Design the bent handle rod for the pasta machine; the grip is a separate part. The cook moves it between three identical sockets, so it must plug in and pull out by hand.

Distances are outward from the socket's mouth. The bore is 7.2 mm across and 22 mm deep, widened to 7.5 mm for the first 5.5 mm. Over that length two opposite notches, 3.5 mm wide, take the drive. A cover's face stands 2.5 mm out. The table clamp's arm passes below, its top 75.3 mm under the axis, and the clamp reaches 24 mm out.

The grip is 100 mm long and has to start outside the clamp. It spins on an inner sleeve 32 mm long with a 7.2 mm bore, and a push-on washer for a 7 mm shaft keeps it there.

The stiffest dough takes 2.5 Nm; aim for 40 N at the hand. 100,000 a year.

A 7 mm rod fits both the socket and the grip, so the crank is one piece of 23MnB4 wire. It is bent soft, cross drilled, then quenched and tempered to about 28 HRC, as a reserve for a cook who leans on a jammed crank, and chromed.

It enters the socket by 21 mm. A 3 mm cross hole 3.7 mm inside the mouth takes a spring pin that drives the notches. The arm stands 17 mm out, which leaves 11 mm to the cover.

The throw is 62 mm. At the bottom of its turn the rod stays 9.8 mm above the level of the clamp's top; a longer throw would use up this room. The hand then needs 2.5 / 0.062 = 40.3 N before bearing friction, so the aim is missed.

With that force at the middle of the grip, bending at the cross hole is about 110 MPa. Both bends have a 9 mm centreline radius, and the outer one is the grip's inner stop. The end runs 5 mm past the sleeve side of the washer.

CAD program (OpenSCAD, mm):

```openscad
// Crank. Z lies on the axis of its socket, whose mouth is at Z = -87; outward is -Z. A cross pin near the tip drives the socket's notches.

$fn = 96;

PIN_D = 3;
CRANK_D = 7;
CRANK_R = 62;
CRANK_BEND = 9;
CRANK_X = -104;
CRANK_TIP = -66;
LUG_X = -83.3;
GRIP_X = CRANK_X - CRANK_BEND + 1.7;  // the start of the bend is the grip's inner stop
GRIP_SLEEVE = 32;
KEEPER_X = GRIP_X - GRIP_SLEEVE - 0.3;
CRANK_END = KEEPER_X - 5;
CRANK_CHAMFER = 0.5;
eps = 0.01;

// Straight leg that rises from its chamfered end at Z = 0.
module leg(length) {
    r = CRANK_D / 2;
    rotate_extrude()
        polygon([
            [0, 0],
            [r - CRANK_CHAMFER, 0],
            [r, CRANK_CHAMFER],
            [r, length],
            [0, length]
        ]);
}

// Quarter bend in the YZ plane, about the origin, from angle start.
module bend(start) {
    rotate([90, 0, 90])
        rotate(start)
            rotate_extrude(angle = 90)
                translate([CRANK_BEND, 0])
                    circle(d = CRANK_D);
}

module crank() {
    translate([0, 0, CRANK_TIP])
        mirror([0, 0, 1])
            leg(CRANK_TIP - CRANK_X - CRANK_BEND + eps);

    translate([0, CRANK_BEND, CRANK_X + CRANK_BEND])
        bend(180);

    translate([0, CRANK_BEND - eps, CRANK_X])
        rotate([-90, 0, 0])
            cylinder(d = CRANK_D, h = CRANK_R - 2 * CRANK_BEND + 2 * eps);

    translate([0, CRANK_R - CRANK_BEND, CRANK_X - CRANK_BEND])
        bend(0);

    translate([0, CRANK_R, CRANK_END])
        leg(CRANK_X - CRANK_BEND - CRANK_END + eps);
}

module pin_hole() {
    translate([0, 0, LUG_X])
        rotate([90, 0, 0])
            cylinder(d = PIN_D, h = 2 * CRANK_D, center = true);
}

difference() {
    crank();
    pin_hole();
}
```
